Owners lift this lid every few weeks to pour salt into a softener's brine tank.

- Tank's rim: round, 447 mm outside, with a 4 mm wall. It is trimmed after moulding and may carry a slight burr.
- Below the rim the tank stays 447 mm across for 24 mm, then narrows to 441 mm.
- The lid must come off with one hand, without catches, and not slide off when knocked.
- It keeps out dust and splashes; it need not be airtight.
- Surroundings: damp, salty air, 5 to 30 °C.
- 20,000 a year.

Salt air rules out plain steel. A loose lid in HDPE has nothing to corrode, and its own weight keeps it down.

It is 457 mm across with a 2.5 mm wall. The skirt hangs 39 mm below the rim, so a knock can't slide it off. About 1.8 mm of play all round lets it drop over a rim that isn't quite round.

An inner ring, 1.6 mm wide at its lower edge, rests on the rim's 4 mm face. Thus the top doesn't lie on the trimmed edge directly, and the ring still finds the rim when the lid sits to one side.

The top rises 4 mm to a flat 30 mm across in the middle. The plastic is fed there, so that the large disc shrinks evenly and stays round. The skirt has 1° of draft.

The model, in FreeCAD:

```python
"""Lid."""

import math

import FreeCAD as App
import Part
from FreeCAD import Vector

BRINE_RIM = 447
LID_D, LID_H, LID_WALL, LID_CROWN, LID_FLAT, LID_SEAT = 457, 45, 2.5, 4, 30, 39  # the flat in the middle takes the sprue

ORIGIN = Vector(0, 0, 0)
AXIS = Vector(0, 0, 1)


def slope(length, degrees):
    return length * math.tan(math.radians(degrees))


def unit(vector):
    return vector * (1 / vector.Length)


def lid_shell(inset=0):
    edge = Vector(LID_D / 2 - slope(LID_H, 1) - inset, 0, LID_H - inset)
    crown = Vector(LID_FLAT / 2, 0, LID_H + LID_CROWN - inset)
    top = Vector(0, 0, crown.z)
    foot = Vector(LID_D / 2 - inset, 0, 0)

    # the crown's arc leaves the flat tangentially
    run, drop = edge.x - crown.x, crown.z - edge.z
    crown_r = (run**2 + drop**2) / (2 * drop)
    crown_c = crown - Vector(0, 0, crown_r)

    # the shoulder's fillet touches the crown's arc and the side
    fillet_r = 4 - inset
    down = unit(foot - edge)
    inward = Vector(0, 1, 0).cross(down)
    start = edge + inward * fillet_r
    offset = start - crown_c
    b = offset.dot(down)
    c = offset.dot(offset) - (crown_r - fillet_r) ** 2
    t = -b - math.sqrt(b**2 - c)
    fillet_c = start + down * t
    on_crown = crown_c + unit(fillet_c - crown_c) * crown_r
    on_side = edge + down * t

    crown_mid = crown_c + unit((crown - crown_c) + (on_crown - crown_c)) * crown_r
    fillet_mid = fillet_c + unit(edge - fillet_c) * fillet_r
    outline = Part.Wire([
        Part.LineSegment(ORIGIN, top).toShape(),
        Part.LineSegment(top, crown).toShape(),
        Part.Arc(crown, crown_mid, on_crown).toShape(),
        Part.Arc(on_crown, fillet_mid, on_side).toShape(),
        Part.LineSegment(on_side, foot).toShape(),
        Part.LineSegment(foot, ORIGIN).toShape(),
    ])
    return Part.Face(outline).revolve(ORIGIN, AXIS, 360)


# lies on the tank's rim
seat_points = [
    Vector((BRINE_RIM - 7) / 2, 0, LID_H - 1),
    Vector((BRINE_RIM - 3) / 2, 0, LID_H - 1),
    Vector((BRINE_RIM - 3.4) / 2, 0, LID_SEAT),
    Vector((BRINE_RIM - 6.6) / 2, 0, LID_SEAT),
]
seat = Part.Face(Part.makePolygon(seat_points + seat_points[:1])).revolve(ORIGIN, AXIS, 360)

lid = lid_shell().cut(lid_shell(LID_WALL)).fuse(seat)

result = lid
Part.show(result)
```
